The camera head of a robot stands on a column over a laser scanner. You are designing the post on the scanner's left.

Datum: middle of the post's foot; x toward the scanner, y forward, z up.

- Below: a 6 mm foot plate with countersunk holes for M6 at y = 12 and -12.
- Above: a cap, underside at z = 247, with M4 threads at y = 28 and -28, reached from below.
- The scanner's side is at x = 18.5; stay 4 mm away.
- A 4 mm lead, with a plug of about 14 x 9 mm, climbs from the foot into the cap, protected and out of sight from outside.
- Load: this post's half of 200 N forward at z = 380; sideways, 400 N of push or pull along it.
- Outdoors, in full view. 100 a year.

The forward load gives 100 N x 380 mm = 38 N m at the foot. I mill the post from 6061 flat bar to a section of 24 x 42 mm, with the 42 mm along y where it bends, and anodise it.

The lead runs in a channel 18 mm wide and 14 mm deep in the face toward the scanner, which passes its plug and hides it from outside. The channel starts 28 mm up, so the foot stays solid round its threads, and is open at the top into the cap. Beside it about 5,000 mm3 of section modulus are left: under 8 MPa.

The foot has two M6 threads, 16 mm deep. With the post tilting on its edge, the farther screw pulls about 1.1 kN, easy for that depth. At the top a 6 mm lug, 68 mm long, reaches past the post at both ends, so the M4 screws go up beside it. Its inner corners have 3.2 mm radii. The post's face stays 6.5 mm off the scanner.

The part in build123d (millimetres):

```python
"""Left upright."""

from functools import cache
from build123d import *

FOOT = (260, 110, 6)
COLUMN_HIGH = 247
POST = (24, 42)
POST_LUG = (68, 6, 28)
POST_CHANNEL = (-8, 18, 14, 28)
PITCH = {2: 0.4, 2.5: 0.45, 3: 0.5, 4: 0.7, 5: 0.8, 6: 1, 8: 1.25}
CLEAR = {2: 2.4, 2.5: 2.9, 3: 3.4, 4: 4.5, 5: 5.5, 6: 6.6, 8: 9}
DOWN = (0, 0, -1)
SIDES = (1, -1)
BELOW = (Align.CENTER, Align.CENTER, Align.MAX)


def facing(point, way, across=None):
    return Plane(origin=point, x_dir=across, z_dir=way).location


def deeper(places, depth):
    return [place * Pos(0, 0, -depth) for place in places]


POST_BASE_SEATS = [facing((0, s * 12, -FOOT[2]), DOWN) for s in SIDES]
POST_LUG_SEATS = [facing((0, s * POST_LUG[2], COLUMN_HIGH - POST_LUG[1]), DOWN) for s in SIDES]


def drilled(places, d, depth):
    with Locations(*places):
        Cylinder(d / 2, depth, align=BELOW, mode=Mode.SUBTRACT)


def cleared(places, thread, depth):
    drilled(deeper(places, -0.5), CLEAR[thread], depth + 1)


def tapped(places, thread, depth):
    """A blind tapped hole, drilled two pitches deeper than its thread."""
    drilled(places, thread, depth)
    drilled(places, thread - PITCH[thread], depth + 2 * PITCH[thread])


def upright(side):
    long, thick, _ = POST_LUG
    y, wide, deep, start = POST_CHANNEL
    with BuildPart() as post:
        with BuildSketch(Plane.YZ) as outline:
            Rectangle(POST[1], COLUMN_HIGH, align=(Align.CENTER, Align.MIN))
            with Locations((0, COLUMN_HIGH - thick / 2)):
                Rectangle(long, thick)
            fillet([v for v in outline.vertices() if abs(v.X) == POST[1] / 2 and 0 < v.Y < COLUMN_HIGH], 3.2)
        extrude(amount=POST[0] / 2, both=True)
        with BuildSketch(Plane.YZ.offset(-side * POST[0] / 2)):  # cable channel
            with Locations((y, start + COLUMN_HIGH / 2)):
                SlotOverall(COLUMN_HIGH, wide, rotation=90)
        extrude(amount=side * deep, mode=Mode.SUBTRACT)
        tapped(deeper(POST_BASE_SEATS, FOOT[2]), 6, 16)
        cleared(POST_LUG_SEATS, 4, thick)
    return post.part


@cache
def make_left_upright():
    return mirror(upright(1), Plane.YZ)


result = make_left_upright()
```
